The closed end of an underwater motor pod: it seals the motor's sleeve and holds the shaft's far bearing. It trails when the boat runs ahead and leads when it backs.

Distances run along the shaft from the sleeve's end, outward.
- **Sleeve:** 86 mm outside, 78 bore. Its mouth is opened to 80.4 for 2.1 mm, for a 78 x 1.5 O-ring.
- **Four M4 tie bolts** on a 71 mm circle, a quarter turn apart; their ends reach 5 mm outward.
- **Winding:** 53 mm across, reaching 5 mm outward.
- **Magnets and armature:** they begin 7 mm inside the sleeve.
- **Bearing 6000** (10 x 26 x 8), from 56 to 64. A wave spring behind it, 25.5 across and 4 high as fitted, pushes its outer ring toward the sleeve with 170 N.

It works in fresh water, less than half a metre down. Make 240 a year.

Bearing and sleeve must share one axis, so the spigot, the inside and the bearing seat are turned in one chucking from 6061-T6 bar. The dome is turned afterwards. Anodising protects it, and outside also powder coat, which ends at the sleeve's end: the spigot is masked, as 0.06 mm of powder would fill its room in the sleeve.

The spigot is 77.88 mm across and goes 6 mm into the sleeve. It closes the O-ring's room to 1.26 mm, which squeezes the 1.5 mm cord by 16%. The seat is bored to 26.00 mm, with a tolerance of +0.02 and -0, and plugged while the nose is anodised and coated: anodising alone would close it by about 0.01 mm and grip the ring, which is 25.991 to 26.000 mm. Kept bare, it lets the outer ring slide and follow the spring, which has a 4 mm pocket behind it.

The tie bolts get 13 mm of thread, of which they fill 11. The wall is thick there. Beyond the drill points, with 2.9 mm of metal between, I hollow the nose to a 3 mm wall to save weight. Outside, a 30.5 mm tip radius runs into a long curve up to 86 mm, for smooth flow both ways.

The part in FreeCAD (millimetres):

```python
"""Pod nose. z runs along the shaft: the sleeve's end is at z = -37 (SEAM), and outward is -z."""

import math
import FreeCAD as App
import Part
from FreeCAD import Vector

POD_R, SLEEVE_BORE = 43, 78
NOSE_TIP = -112
NOSE_FULL = -49
SEAM = -37
NOSE_TIP_R = 30.5
SPIGOT_L, SPIGOT_R = 6, SLEEVE_BORE / 2 - 0.06  # with room for the sleeve's zinc and the spigot's anodising, but not for powder coat
BEARING_OD = 26
BEARING_W = 8
NOSE_BEARING = -101
PRELOAD_GAP = 4  # room for the wave spring, whose preload is more than the thrust astern
NOSE_ROOM_R = 31
NOSE_WALL, HOLLOW_FROM, HOLLOW_D = 3, -50, 78  # beyond the tie bolts' threads the nose is hollowed to this wall
TIE_R = 35.5
TIE_THREAD = 13


def polar(r, angle):
    return r * math.cos(math.radians(angle)), r * math.sin(math.radians(angle))


def outline(points):
    """A face through the points. A third number bends the way to that point into an arc of that radius, clockwise if positive."""
    edges = []
    for a, b in zip(points, points[1:] + points[:1]):
        start, end = Vector(a[0], 0, a[1]), Vector(b[0], 0, b[1])
        if len(b) > 2:
            chord = end - start
            sagitta = abs(b[2]) - math.sqrt(b[2] ** 2 - (chord.Length / 2) ** 2)
            bulge = Vector(-chord.z, 0, chord.x) * (math.copysign(sagitta, b[2]) / chord.Length)
            edges.append(Part.Arc(start, (start + end) * 0.5 + bulge, end).toShape())
        else:
            edges.append(Part.LineSegment(start, end).toShape())
    return Part.Face(Part.Wire(edges))


NOSE_FLANK_R = ((NOSE_FULL - NOSE_TIP - NOSE_TIP_R) ** 2 + POD_R ** 2 - NOSE_TIP_R ** 2) / (2 * (POD_R - NOSE_TIP_R))
NOSE_BLEND = math.degrees(math.atan2(NOSE_TIP + NOSE_TIP_R - NOSE_FULL, NOSE_FLANK_R - POD_R))
NOSE_FACE = SEAM + SPIGOT_L
SEAT_R = BEARING_OD / 2
NOSE_DOME = [(0, NOSE_TIP), (polar(NOSE_TIP_R, NOSE_BLEND)[0], NOSE_TIP + NOSE_TIP_R + polar(NOSE_TIP_R, NOSE_BLEND)[1], -NOSE_TIP_R), (POD_R, NOSE_FULL, -NOSE_FLANK_R)]
NOSE_SPIGOT = [(SPIGOT_R - 0.5, NOSE_FACE), (SPIGOT_R, NOSE_FACE - 1), (SPIGOT_R, SEAM), (POD_R - 0.5, SEAM), (POD_R, SEAM - 0.5)]
HOLLOW_R = NOSE_FLANK_R - NOSE_WALL


def on_hollow(r):
    """Where the nose's inside, parallel to its flank, has that radius."""
    return r, NOSE_FULL - math.sqrt(HOLLOW_R ** 2 - (r + NOSE_FLANK_R - POD_R) ** 2)


NOSE_HOLLOW = [(NOSE_ROOM_R, HOLLOW_FROM), (HOLLOW_D / 2, HOLLOW_FROM), on_hollow(HOLLOW_D / 2), (*on_hollow(NOSE_ROOM_R), HOLLOW_R), (SEAT_R + 9, NOSE_BEARING + BEARING_W)]
NOSE_ROOM = [(NOSE_ROOM_R, NOSE_FACE), *NOSE_HOLLOW, (SEAT_R + 0.5, NOSE_BEARING + BEARING_W),
             (SEAT_R, NOSE_BEARING + BEARING_W - 0.5), (SEAT_R, NOSE_BEARING - PRELOAD_GAP), (10.5, NOSE_BEARING - PRELOAD_GAP), (10.5, NOSE_BEARING - PRELOAD_GAP - 0.5)]
TIE_HOLES = [polar(TIE_R, 90 * k) for k in range(4)]
PITCHES = {3: 0.5, 4: 0.7, 5: 0.8, 6: 1, 8: 1.25}


def tapped(d, thread):
    """A blind tapped hole below z = 0: the thread, three pitches of core hole and the drill's point."""
    core, depth = (d - PITCHES[d]) / 2, thread + 3 * PITCHES[d]
    profile = outline([(0, 0), (d / 2, 0), (d / 2, -thread), (core, -thread), (core, -depth), (0, -depth - core * math.tan(math.radians(31)))])
    return profile.revolve(Vector(0, 0, 0), Vector(0, 0, 1), 360)


nose = outline(NOSE_DOME + NOSE_SPIGOT[::-1] + NOSE_ROOM + [(0, NOSE_ROOM[-1][1])]).revolve(Vector(0, 0, 0), Vector(0, 0, 1), 360)
for x, y in TIE_HOLES:
    nose = nose.cut(tapped(4, TIE_THREAD).translated(Vector(x, y, NOSE_FACE)))

result = nose
Part.show(result)
```
